A floor-cleaning robot has two keys side by side in its top panel, ahead of a round turret. This is the left one. 50,000 are needed a year.

Datum: the turret's axis, y forward, z = 0 on the panel's top face.

- Panel opening: between radii 69.5 and 81 mm, from x = −20 to 20 mm. The right-hand key sits in the same opening, as this one's mirror image about x = 0. The panel's underside is at z −2.
- Deck below: top face at z −3.2, with a hole between radii 67.8 and 82.7 mm, out to x −21.7 mm.
- Switch: plunger 3.5 mm across at x −10, y 74.5, its top at z −6.3. It moves 0.25 mm at 1.6 N.
- The key must not fall out when the robot is turned over, or jam when pressed at one end.

The key is moulded in tough PC, with a top 1.5 mm thick and side walls of 1.3 mm.

Its face is a curved band between radii 70 and 80.5 mm. That leaves about 0.5 mm to the panel all round, and the same to the next key, since each stops 0.25 mm short of the centre line. It stands 0.3 mm proud, so it is still just above the panel after its 0.25 mm of travel.

Toward the panel, a flange reaches 1.8 mm beyond the face, 1.3 mm of it under the panel, which traps the key. Toward the next key it reaches only 0.1 mm, which leaves 0.3 mm between the two flanges. It lies 0.4 mm below the panel, and that small gap also limits tipping. The deck's hole clears it by 0.4 mm.

A 3 mm stem stands on the plunger at x −10, near the middle of the key. The sides lean by 2 degrees, so the mould releases them and the gap widens toward the finger.

CAD program (OpenSCAD, mm):

```openscad
// Home button, the left key. The origin is the robot's centre at floor level: the turret's axis is at y = 34, the panel's top face at z = 80.2.

$fn = 96;
BAND_FN = 720;
eps = 0.01;

RIB_DRAFT = 0.6;  // on ribs, bosses and pockets
TOP_Z = 79;
TURRET_Y = 34;
OVAL_RISE = 1.2;
KEY_R0 = 70;
KEY_R1 = 80.5;
KEY_W = 19.5;
KEY_AT = [10, 108.5];
KEY_BOARD_Z = 68;
BOARD_T = 1.6;

// Both buttons: a band concentric with the turret.
// This is the part of it beyond x0, narrowing by its draft from z0 to z1.
module key_prism(grow, x0, z0, z1, draft = RIB_DRAFT) {
    h = z1 - z0;
    slope = tan(draft);
    inset = h * slope;
    x1 = KEY_W + grow;
    r0 = KEY_R0 - grow;
    r1 = KEY_R1 + grow;

    difference() {
        intersection() {
            translate([0, TURRET_Y, z0])
                cylinder(h = h, r1 = r1, r2 = r1 - inset, $fn = BAND_FN);
            translate([0, 130, 0])
                rotate([90, 0, 0])
                    linear_extrude(height = 50)
                        polygon([[x0, z0], [x1, z0], [x1 - inset, z1], [x0 + inset, z1]]);
        }
        translate([0, TURRET_Y, z0 - eps])
            cylinder(h = h + 2 * eps, r1 = r0 - eps * slope,
                     r2 = r0 + inset + eps * slope, $fn = BAND_FN);
    }
}

module make_power_button() {
    under = TOP_Z + OVAL_RISE - 2;
    top = TOP_Z + OVAL_RISE + 0.3;
    switch = KEY_BOARD_Z + BOARD_T + 4.3;
    post_h = top - 1 - switch;

    difference() {
        union() {
            key_prism(1.8, 0.15, under - 1.65, under - 0.4);
            key_prism(0, 0.25, under - 0.8, top, 2);
        }
        key_prism(-1.3, 1.5, under - 2, top - 1.5);
    }
    translate([KEY_AT[0], KEY_AT[1], switch])
        cylinder(h = post_h, r1 = 3 / 2 - post_h * tan(RIB_DRAFT), r2 = 3 / 2);
}

mirror([1, 0, 0])
    make_power_button();
```
